A demolition robot's plastic hood is split lengthwise along its ridge, and the two halves need something to rest on and screw to there. The emergency stop button stands on the same piece, between the halves. Make 250 a year.

The datum is the front face of the steel rear panel, at the height where the hood's support line starts. From there the line runs level for 57.5 mm, falls 28.5 mm over the next 80 mm, then 77 mm over the next 120 mm. Rubber pads lie between this line and the hood. There is nothing to stand on further forward. A 35 mm steel tube runs across the panel's front face, 4.5 mm above the level part of the line, and is welded to the panel too.

M6 thumb screws come down square to the line, 46 mm either side of the seam, at 82.5 and 227.5 mm from the panel. The stop button needs a 22 mm mounting hole on the seam at 87.5 mm. Somebody will lean on the front end with 300 N.

Support comes from the rear panel alone, so this is a cantilever 257.5 mm long that must follow the hood's falling ridge. A strip of 6 mm S355, laser-cut and bent twice, does it in one piece, welded to the panel. The weld along its top takes the pull when somebody leans on the front end, and no torch reaches it under the tube, so the strip is welded on before the tube.

At 116 mm wide it leaves 12 mm outside each thumb screw's axis. With 300 N at the tip, the root sees 77 N m on a section modulus of 116 × 6² / 6 = 696 mm³. That is 111 MPa, about a third of the yield stress.

Six millimetres also gives the M6 screws a full diameter of thread, so no weld nuts are needed. The bends have a 12 mm inside radius and lie clear of the holes, so each pad and the button sit on flat metal. The button's hole is 22.3 mm. The strip is tumbled before coating, because hands come near its edges whenever the hood is off.

The part in build123d (millimetres):

```python
"""Hood rail. Lies close under the seam; both halves of the hood are screwed down on it, and the stop button stands on it between them.

x points forward and z up, with the seam at y = 0. The brief's datum, on the rear panel's front face, is at x = -657.5, z = 868.
"""

import math
from build123d import *

RIDGE_SCREWS, RIDGE_SCREW_Y = (-575, -430), 46  # into the rail, beside the seam
HOOP_X = -640
HOOP_D = 35
PANEL_X = HOOP_X - HOOP_D / 2  # its front face
STOP_X = -570
STOP_THREAD = 22
HOOD_RAIL_PATH, HOOD_RAIL_W, HOOD_RAIL_T = [(PANEL_X, 868), (-600, 868), (-520, 839.5), (-400, 762.5)], 116, 6  # its top face


def sin(angle):
    return math.sin(math.radians(angle))


def tan(angle):
    return math.tan(math.radians(angle))


def rounded_edges(points, closed):
    """Lines through (x, y) or (x, y, corner radius)."""
    spots, ends, arcs = [Vector(*p[:2]) for p in points], [], []
    for k, point in enumerate(points):
        here = spots[k]
        if len(point) < 3 or not point[2]:
            ends.append((here, here))
            arcs.append(None)
            continue
        back, on = (spots[k - 1] - here).normalized(), (spots[(k + 1) % len(spots)] - here).normalized()
        half = math.degrees(math.acos(back.dot(on))) / 2
        ends.append((here + back * (point[2] / tan(half)), here + on * (point[2] / tan(half))))
        crest = here + (back + on).normalized() * (point[2] / sin(half) - point[2])
        arcs.append(Edge.make_three_point_arc(ends[-1][0], crest, ends[-1][1]))
    edges = []
    for k in range(len(points) - (not closed)):
        edges += [arcs[k], Edge.make_line(ends[k][1], ends[(k + 1) % len(points)][0])]
    return [edge for edge in edges if edge]


def facing_up(edges):
    face = Face(Wire(edges))
    return face if face.normal_at().Z > 0 else -face


def outline(*points):
    """A face inside the points (x, y) or (x, y, corner radius)."""
    return facing_up(rounded_edges(points, closed=True))


def shifted(points, distances):
    """A polyline with each of its lines moved to its left by its own distance."""
    spots = [Vector(*p[:2]) for p in points]
    lefts = [Vector(0, 0, 1).cross(b - a).normalized() for a, b in zip(spots, spots[1:])]
    moved = [spots[0] + lefts[0] * distances[0]]
    for spot, a, b, p, q in zip(spots[1:], lefts, lefts[1:], distances, distances[1:]):
        moved.append(spot + Vector(p * b.Y - q * a.Y, q * a.X - p * b.X) / a.cross(b).Z)
    return [(p.X, p.Y) for p in (*moved, spots[-1] + lefts[-1] * distances[-1])]


def folded(points, thickness, radius):
    """The section of a bent sheet: one face runs through the points, the metal lies to their left."""
    other = shifted(points, [thickness] * (len(points) - 1))
    turns = [(Vector(*b) - Vector(*a)).cross(Vector(*c) - Vector(*b)).Z > 0 for a, b, c in zip(points, points[1:], points[2:])]
    near = [points[0], *((*p, radius + thickness * left) for p, left in zip(points[1:], turns)), points[-1]]
    far = [other[0], *((*p, radius + thickness * (not left)) for p, left in zip(other[1:], turns)), other[-1]]
    return outline(*near, *reversed(far))


DOWN = (Align.CENTER, Align.CENTER, Align.MAX)


def spot(point, way):
    """A place whose z axis points that way."""
    return Plane(point, z_dir=way).location


def drilled(places, diameter, depth):
    """Holes into the part that is being built, down the z axis of each place."""
    with Locations(*places):
        Cylinder(diameter / 2, depth, align=DOWN, mode=Mode.SUBTRACT)


def ridge_spot(x, side, rise=0):
    """A place over the top face of the hood's rail, square to it."""
    (x0, z0), (x1, z1) = next((a, b) for a, b in zip(HOOD_RAIL_PATH, HOOD_RAIL_PATH[1:]) if x < b[0])
    slope = (z1 - z0) / (x1 - x0)
    return spot((x, side * RIDGE_SCREW_Y, z0 + slope * (x - x0)), (-slope, 0, 1)) * Pos(0, 0, rise)


with BuildPart() as part:
    extrude(Plane.XZ * folded(HOOD_RAIL_PATH[::-1], HOOD_RAIL_T, 12), HOOD_RAIL_W / 2, both=True)
    drilled([ridge_spot(x, side) for x in RIDGE_SCREWS for side in (-1, 1)], 6, HOOD_RAIL_T)
    drilled([ridge_spot(STOP_X, 0)], STOP_THREAD + 0.3, HOOD_RAIL_T)

result = part.part
```
